Fourteen boxes stand in an open-fronted tower. One removable part has to keep them all in while the tower is carried, and come out by hand, in thick gloves, without tools.

Datum: the floor of the lowest tray, on the line of the holes.
- Thirteen shelves, 54.8 mm apart, and the top plate have slots on one vertical line, 6 mm wide across the tower and 3.8 mm fore and aft. The lowest floor is closed.
- The top plate's upper face is at 767.9 mm. It has a second slot of the same size, 25 mm to the right.
- Box fronts are 3.5 mm behind the line. Each box can push forward with 5 N.
- At most 30 mm of room above the top plate, and nothing may swing out over the neighbouring towers.
- Temperatures from -196 to +20 °C; the tower is aluminium and shrinks about 3 mm.

The yearly need is 1,500.

A straight 3 mm wire passes the slots with 0.4 mm of play fore and aft and stands 2 mm clear of the boxes. Held at every shelf, it sees 5 × 55 / 4 / 2.65 = 26 MPa between them. Its tip is free, so the bottom box can bend it to 5 × 54 / 2.65 = 102 MPa. Ordinary 304 is strong enough and stands the cold.

It stands on the lowest floor, and its weight keeps it down. The top is bent into a hook whose bar is centred 18 mm above the plate. That leaves 16.5 mm below it, tight for a thick glove and still to be tried, and ends 19.5 mm up. The short leg, 26 mm from the bar's centre line, drops 8 mm into the second slot, so the hook cannot swing out. Uneven shrinkage takes less than 1 mm of that.

The tips are chamfered 1 mm to find the slots.

CAD program (build123d, mm):

```python
"""Locking rod. Stands on its tip, with the hook toward +x."""

from build123d import *

LEVELS = 14
PITCH = 54.8  # cryobox bay: 138 wide, 139.6 deep, 54 high (136.6 between the top plate's flanges), 135 deep behind the rod
T = 0.8
TOP_T = 1.5
HEIGHT = LEVELS * PITCH + TOP_T
WIRE = 3
WIRE_R = 6  # centre line
ROD_CHAMFER = 1
HOOK_SPAN = 25
HOOK_RISE, HOOK_LEG = 18, 26  # from the middle of the seated hook's bar to the top plate, and to its tip
ROD_L = HEIGHT + HOOK_RISE - T
corners = [(0, 0, 0), (0, 0, ROD_L), (HOOK_SPAN, 0, ROD_L), (HOOK_SPAN, 0, ROD_L - HOOK_LEG)]
tip_chamfer = ROD_CHAMFER

with BuildPart() as part:
    with BuildLine() as path:
        FilletPolyline(*corners, radius=WIRE_R)
    with BuildSketch(Plane(path.line @ 0, z_dir=path.line % 0)):
        Circle(WIRE / 2)
    sweep()
    chamfer(part.faces().filter_by(GeomType.PLANE).edges(), tip_chamfer)

result = part.part
```
